- Holds a gearmotor on a block and closes its front against water, 1 m deep. Torque up to 2 N m in a jam.
- Datum: centre of the gearbox face; z forward, y up.
- Gearmotor: six M3 threads on a 31 circle, two of them on the x axis, screws entering 3; boss 12 x 6 at y 7, with a 6 mm shaft. Its casing, 39.2 across, ends flush with the face.
- Seals: ring 39.2 x 32 x 1 on that face, to be squeezed to 0.8; shaft seal 6 x 12 x 4 ahead of the boss; 1 mm sealing washers under M3 x 14 screws.
- Block top at y -21: 3 x 10 dowels at x ±17, z 17; M3 screws at x ±23, z -7.5, driven from above past the casing.
- Crank: socket 13 across on the shaft, from z 10.8; its M4 set screw at z 15 needs a 2 mm key. A 48 mm disc turns from z 26.8.
- Five a year.

Acetal resists the water and is easily milled to a seal's fit. The piece is a 50 mm collar on a 44 mm wide pedestal, and ends at z 24, which leaves 2.8 mm to the disc.

A web ending at z 10 sets the screws' grip: 14 - 1 - 10 = 3 mm enters the gearbox. The same 10 mm holds the 6 mm boss and the 4 mm seal end to end, so a single 12 mm bore centres the motor and seats the seal. Behind the web, a recess leaves 0.8 mm for the ring when the gearbox face stands at z 0. A land inside the ring, 29 mm across and 0.8 mm high, stops the face there. Without it, tightening the screws could crush the ring below 0.8 mm and drive them deeper than 3 mm. Even if the squeezed ring spreads only inward, its bore closes from 32 mm to 29.9, which clears the land.

Ahead of it, a 38 mm pocket gives room for the screw heads and socket. Three 3 mm key holes, 45° apart, point at the set screw.

Two ears, 6 mm thick, reach back beside the casing with 26 mm between them. Their screws are 46 mm apart, so 2 N m asks about 43 N of one of them.

The model, in CadQuery:

```python
"""Motor holder. Origin: the middle of the gearbox face; z points to the discs, y up."""

from math import cos, radians, sin, sqrt
import cadquery as cq

AXIS_Z = 128
LEAD_IN = 0.3
M3_CLEAR = 3.4
REAM_STOCK, REAM_RUN_OUT = 0.2, 1  # a blind reamed hole is drilled smaller and deeper
BLOCK_H = 100
MOTOR_FACE_Y = 69  # inside the collar
MOTOR_OFFSET = 7
MOTOR_Z = AXIS_Z - MOTOR_OFFSET
MOTOR_PCD = 31
MOTOR_SCREWS = 6
BOSS_D, BOSS_L = 12, 6
GASKET_GAP = 0.8
LAND_D = 29  # inside the gasket; the gearbox face seats on it, at z 0
SEAL_W = 4
COLLAR_D, COLLAR_L = 50, 25
COLLAR_RECESS, COLLAR_RECESS_D = 1, 39.6
COLLAR_WEB, COLLAR_POCKET_D = BOSS_L + SEAL_W, 38  # screws M3 x 14 enter the gearbox by 3
COLLAR_FRONT = COLLAR_L - COLLAR_RECESS
HOLDER_H = MOTOR_Z - BLOCK_H
PEDESTAL_W, PEDESTAL_BLEND = 44, 10
FLANGE_W, FLANGE_L, FLANGE_T, FLANGE_GAP = 54, 12, 6, 26  # two ears
HOLDER_SCREW_X, HOLDER_SCREW_BACK = 23, 7.5  # behind the gearbox face, where a straight driver passes the casing
HOLDER_PIN_X, HOLDER_PIN_AHEAD = 17, 17  # ahead of the gearbox face
HOLDER_PIN_D = 3
HOLDER_PIN_DEPTH = 5.5
KEY_HOLE_D, KEY_HOLE_ANGLES = 3, (-45, 0, 45)
SET_SCREW_Y = 54


def polar(radius, angle):
    return radius * cos(radians(angle)), radius * sin(radians(angle))


def blind_hole(d, depth):
    """A flat-ended hole with its lead-in, down from the origin."""
    r = d / 2
    return (
        cq.Workplane("XZ")
        .polyline([(0, 0), (r + LEAD_IN, 0), (r, -LEAD_IN), (r, -depth), (0, -depth)])
        .close()
        .revolve(360, (0, 0), (0, 1))
    )


def reamed_hole(d, depth):
    """A blind reamed hole over its drilled one, down from the origin."""
    drilled = cq.Workplane("XY").circle((d - REAM_STOCK) / 2).extrude(-(depth + REAM_RUN_OUT))
    return drilled.union(blind_hole(d, depth))


def holder_outline():
    side = PEDESTAL_W / 2
    collar_r = COLLAR_D / 2
    # The blend's centre, and where it meets the collar
    reach = collar_r + PEDESTAL_BLEND
    blend_x = side + PEDESTAL_BLEND
    blend_y = -sqrt(reach**2 - blend_x**2)
    meet_x, meet_y = blend_x * collar_r / reach, blend_y * collar_r / reach
    return (
        cq.Workplane("XY", origin=(0, 0, -COLLAR_RECESS))
        .moveTo(-side, -HOLDER_H)
        .lineTo(side, -HOLDER_H)
        .lineTo(side, blend_y)
        .tangentArcPoint((meet_x, meet_y), relative=False)
        .threePointArc((0, collar_r), (-meet_x, meet_y))
        .tangentArcPoint((-side, blend_y), relative=False)
        .close()
    )


holder = holder_outline().extrude(COLLAR_L)

ear_w = (FLANGE_W - FLANGE_GAP) / 2
ear_x = (FLANGE_W + FLANGE_GAP) / 4
holder = holder.union(
    cq.Workplane("XY", origin=(0, 0, -COLLAR_RECESS))
    .pushPoints([(s * ear_x, -HOLDER_H + FLANGE_T / 2) for s in (-1, 1)])
    .rect(ear_w, FLANGE_T)
    .extrude(-FLANGE_L)
)

holder = holder.cut(
    cq.Workplane("XY", origin=(0, 0, -COLLAR_RECESS))
    .circle(COLLAR_RECESS_D / 2)
    .extrude(COLLAR_RECESS + GASKET_GAP)
).union(cq.Workplane("XY").circle(LAND_D / 2).extrude(GASKET_GAP))

holder = holder.cut(
    blind_hole(COLLAR_POCKET_D, COLLAR_FRONT - COLLAR_WEB).translate((0, 0, COLLAR_FRONT))
)

# One bore pilots the gearbox's boss and seats the lip seal
bore = blind_hole(BOSS_D, COLLAR_WEB)
holder = holder.cut(bore.translate((0, MOTOR_OFFSET, COLLAR_WEB))).cut(
    bore.rotate((0, 0, 0), (1, 0, 0), 180).translate((0, MOTOR_OFFSET, 0))
)

holder = holder.cut(
    cq.Workplane("XY", origin=(0, 0, -COLLAR_RECESS))
    .polarArray(MOTOR_PCD / 2, 0, 360, MOTOR_SCREWS)
    .circle(M3_CLEAR / 2)
    .extrude(COLLAR_L)
)

holder = holder.cut(
    cq.Workplane("XZ", origin=(0, -HOLDER_H, 0))
    .pushPoints([(s * HOLDER_SCREW_X, -HOLDER_SCREW_BACK) for s in (-1, 1)])
    .circle(M3_CLEAR / 2)
    .extrude(-FLANGE_T)
)

pin_hole = reamed_hole(HOLDER_PIN_D, HOLDER_PIN_DEPTH).rotate((0, 0, 0), (1, 0, 0), 90)
for s in (-1, 1):
    holder = holder.cut(pin_hole.translate((s * HOLDER_PIN_X, -HOLDER_H, HOLDER_PIN_AHEAD)))

# Key holes, aimed at the shaft's set screw
for a in KEY_HOLE_ANGLES:
    aim = cq.Plane(
        origin=(0, MOTOR_OFFSET, MOTOR_FACE_Y - SET_SCREW_Y),
        xDir=(0, 0, 1),
        normal=(*polar(1, 90 + a), 0),
    )
    holder = holder.cut(cq.Workplane(aim).circle(KEY_HOLE_D / 2).extrude(COLLAR_D / 2))

result = holder
```
